This piece joins the two uprights of a 640 mm high laboratory rack to a machine deck. Positions are from the centre of its underside: x to the right, y to the back.

- Deck pins, 6 mm and 8 mm high, one round and one diamond: (50, 50) and (−50, −50).
- Deck threads, M6: (59.5, −59) and (−59.5, 59). Screws go in from above, and their heads must not stand proud.
- Upright feet, 15 × 73 mm, centred at x = ±60.5, y = 0. Each has M5 threads at y = ±29, 12 mm deep, for screws from below.
- The left foot is the datum. Two 4 mm dowels stand 7 mm out of it at y = ±20.
- The right foot must be free to shift by 0.3 mm before it is tightened.
- The underside sits flat on the deck, within 150 × 160 mm.
- Load: 10 N sideways at the rack's top.
- Wiped with ethanol; 100 a year.

Everything here is a matter of holes in the right place, so a solid block milled from 30 mm plate suits 100 a year. Aluminium 6061-T6, anodised, bears the wiping.

The block is 136 mm wide, flush with the uprights' outer faces, and 135 mm deep, which leaves 3 mm of wall outside the deck screws' counterbores. Those are 7 mm deep and sink a 6 mm head.

At 25 mm thick, the foot screws' heads sit 10 mm up in counterbores below, with 15 mm of metal above them. An M5 × 25 screw then reaches 10 mm into the upright. Its 5.8 mm hole gives 0.4 mm of shift each way.

The dowels drop into a 4.03 mm reamed hole in front and a slot behind, 1.5 mm longer, so that their spacing can't bind. The deck pins enter two 6 mm holes, reamed 10 mm deep from below, so the pins don't bottom. The top edges have 0.5 mm chamfers.

The part in CadQuery (millimetres):

```python
"""Base."""

import cadquery as cq

GAP = 106
UPRIGHT_T = 15
UPRIGHT_X = (GAP + UPRIGHT_T) / 2
EDGE = 0.5
BASE_W, BASE_L, BASE_T = GAP + 2 * UPRIGHT_T, 135, 25
DECK_INSET, DECK_CLEAR, DECK_CBORE, DECK_CBORE_DEPTH = 8.5, 6.6, 11, 7
DECK_HOLES = [(s * (BASE_W / 2 - DECK_INSET), -s * (BASE_L / 2 - DECK_INSET)) for s in (1, -1)]
FOOT_SPAN, FOOT_CLEAR, FOOT_CBORE, FOOT_CBORE_DEPTH = 58, 5.8, 10, 10  # screws from below, in coarse holes so that the right upright can shift
DECK_PINS = [(s * 50, s * 50) for s in (1, -1)]  # reamed from below for the deck's round pin and diamond pin, on a 25 grid
DECK_PIN_D, DECK_PIN_DEPTH, DECK_PIN_PILOT = 6, 10, 5.8
DOWEL_SPAN = 40
DOWEL_PILOT = 3.8
DOWEL_SLIP, DOWEL_SLOT, DOWEL_SLIP_DEPTH = 4.03, 1.5, 8  # in the base: a reamed hole in front and a slot behind
REAM_ROOM = 2  # drilled beyond the reamer's end


def reamed_hole(points, d, pilot, depth):
    return points.cboreHole(pilot, d, depth, depth + REAM_ROOM)


base = (
    cq.Workplane("XY")
    .box(BASE_W, BASE_L, BASE_T, centered=(True, True, False))
    .faces(">Z")
    .edges()
    .chamfer(EDGE)
)

top = base.faces(">Z").workplane(origin=(0, 0, BASE_T))
base = top.pushPoints(DECK_HOLES).cboreHole(DECK_CLEAR, DECK_CBORE, DECK_CBORE_DEPTH)

top = base.faces(">Z").workplane(origin=(0, 0, BASE_T))
dowels = top.pushPoints([(-UPRIGHT_X, s * DOWEL_SPAN / 2) for s in (1, -1)])
base = reamed_hole(dowels, DOWEL_SLIP, DOWEL_PILOT, DOWEL_SLIP_DEPTH)
base = (
    base.faces(">Z")
    .workplane(origin=(0, 0, BASE_T))
    .pushPoints([(-UPRIGHT_X, DOWEL_SPAN / 2)])
    .slot2D(DOWEL_SLOT + DOWEL_SLIP, DOWEL_SLIP, 90)
    .cutBlind(-DOWEL_SLIP_DEPTH)
)

# seen from below, y is reversed
bottom = base.faces("<Z").workplane(origin=(0, 0, 0))
pins = bottom.pushPoints([(x, -y) for x, y in DECK_PINS])
base = reamed_hole(pins, DECK_PIN_D, DECK_PIN_PILOT, DECK_PIN_DEPTH)
base = (
    base.faces("<Z")
    .workplane(origin=(0, 0, 0))
    .rarray(2 * UPRIGHT_X, FOOT_SPAN, 2, 2)
    .cboreHole(FOOT_CLEAR, FOOT_CBORE, FOOT_CBORE_DEPTH)
)

result = base
```
